A robot's link bolts to this ring, which holds the actuator and keeps the output bearing in place. Its front face lies at z 44, measured from the unit's rear.

- Link: three M2.5 screws on a 47.5 mm circle at 90, 210 and 330°, reaching 4 mm in.
- Ring gear behind it: flat face at z 39.5, 50.55 mm across. Three M2 countersunk screws pass through both, on the same circle at 30, 150 and 270°, heads below the front face.
- A 2 mm dowel in the ring gear, 23.6 mm from the axis at 240°, stands up to z 41.5.
- Bearing: 44 mm outside, top at z 41, with a 41.5 × 43.6 × 0.2 mm shim on it. The outer ring must be held down; the inner ring turns.
- Turning flange: 37 mm across.
- Housing: 53 mm outside, 51 mm bore, ending at z 41.
- Loads: 7 N m, 250 N across the axis, 383 N at the bearing.
- Yearly need: 3,000.

The whole joint torque leaves through three M2.5 threads only 4.5 mm deep, about 98 N of shear on each, so I use 7075-T6, turned and black anodised.

The bearing's outer ring centres the piece: a 44.01 mm seat takes its last 1.5 mm, and a shoulder at z 41.2 presses on the shim. Seat and spigot are turned in one clamping. Beyond the shoulder the section steps back by 0.3 mm and reaches in to 37.4 mm, 0.2 mm from the flange all round.

The spigot is 50.9 mm across. Between it and the bearing seat the threads have just under half a millimetre of metal on each side, so the spigot can't be much smaller.

The dowel takes 7,000/23.6 = 297 N. Its slot is 2.02 mm wide but 2.3 mm long radially, so it carries torque without fighting the bearing seat over the centre. Screw heads sit 0.7 mm deep, clear of the link.

The part in build123d (millimetres):

```python
"""Front ring. Centred on the main bearing's outer ring, which it clamps down in the ring gear."""

import math
from build123d import *

BODY_D = 53
RING_FACE = 44
FRONT_SEAM = 41
RIM_BREAK = 0.5
LEAD_IN = 0.3
EDGE = 0.15
HOUSING_PLAY = 0.1
M2_CLEAR = 2.2
M25 = 2.5
FACE_SEAT_D, FACE_SEAT_DEPTH = 4.1, 0.85
BOLT_R = 47.5 / 2
MOUNT_ANGLE = 90
FACE_SCREW_ANGLE = 30
DOWEL_R = 23.6
DOWEL_ANGLE = 240
DOWEL_SLIP_D = 2.02
DOWEL_SLOT_L = 2.3
DOWEL_SLOT_TOP = 41.8
THREAD_MOUTH_D = 2.8
FLANGE_D = 37
FLANGE_GAP = 0.2
MAIN_BEARING = (35, 44, 5, 37.7, 41.4)  # 6707
SEAT_PLAY = 0.01
MAIN_SEAT = MAIN_BEARING[1] + SEAT_PLAY
SHIM_T = 0.2
RELIEF = 0.3  # keeps a shoulder off the other ring
GEAR_TOP = 36
CASE_TOP = 39.5
LAP_BORE = 51  # 1 mm of wall over the spigots leaves metal round the mounting threads


def polar(radius, angle):
    return radius * math.cos(math.radians(angle)), radius * math.sin(math.radians(angle))


def circle_of(radius, count, start=0):
    return [polar(radius, start + 360 * k / count) for k in range(count)]


def broken(corners):
    """The (r, z) points of a turned outline; a corner given as (r, z, c) is chamfered by c."""
    points = []
    for k, (r, z, *chamfered) in enumerate(corners):
        if not chamfered:
            points.append((r, z))
            continue
        for other in (corners[k - 1], corners[(k + 1) % len(corners)]):
            share = chamfered[0] / math.dist((r, z), other[:2])
            points.append((r + (other[0] - r) * share, z + (other[1] - z) * share))
    return points


def turned(outline):
    """The half section of a turned piece, to revolve about z."""
    with BuildSketch(Plane.XZ) as section:
        with BuildLine():
            Polyline(*outline, close=True)
        make_face()
    return section.sketch


MAIN_Z = GEAR_TOP
MAIN_TOP = MAIN_Z + MAIN_BEARING[2]
SHIM_TOP = MAIN_TOP + SHIM_T
LAP_D = LAP_BORE - HOUSING_PLAY
FRONT_RING_OUTLINE = broken([
    (FLANGE_D / 2 + FLANGE_GAP, RING_FACE, EDGE), (BODY_D / 2, RING_FACE, RIM_BREAK), (BODY_D / 2, FRONT_SEAM, EDGE),
    (LAP_D / 2, FRONT_SEAM), (LAP_D / 2, CASE_TOP, EDGE),
    (MAIN_SEAT / 2, CASE_TOP, LEAD_IN), (MAIN_SEAT / 2, SHIM_TOP), (MAIN_BEARING[4] / 2, SHIM_TOP),
    (MAIN_BEARING[4] / 2, SHIM_TOP + RELIEF), (FLANGE_D / 2 + FLANGE_GAP, SHIM_TOP + RELIEF, LEAD_IN)])
FACE_SCREWS = circle_of(BOLT_R, 3, FACE_SCREW_ANGLE)
MOUNT_HOLES = circle_of(BOLT_R, 3, MOUNT_ANGLE)
DOWEL_AT = polar(DOWEL_R, DOWEL_ANGLE)


def dowel_slot():
    with BuildSketch() as slot:
        with Locations(DOWEL_AT):
            SlotOverall(DOWEL_SLOT_L, DOWEL_SLIP_D, rotation=DOWEL_ANGLE)
    return slot.sketch


with BuildPart() as ring:
    revolve(turned(FRONT_RING_OUTLINE), Axis.Z)
    with Locations(*[(x, y, RING_FACE - FACE_SEAT_DEPTH) for x, y in FACE_SCREWS]):
        CounterSinkHole(M2_CLEAR / 2, FACE_SEAT_D / 2, counter_sink_angle=90)
    with Locations(*[(x, y, RING_FACE) for x, y in MOUNT_HOLES]):  # the ring gear closes these 4.5 mm down
        CounterSinkHole(M25 / 2, THREAD_MOUTH_D / 2, counter_sink_angle=90)
    extrude(Pos(0, 0, CASE_TOP) * dowel_slot(), amount=DOWEL_SLOT_TOP - CASE_TOP, dir=(0, 0, 1), mode=Mode.SUBTRACT)

result = ring.part
```
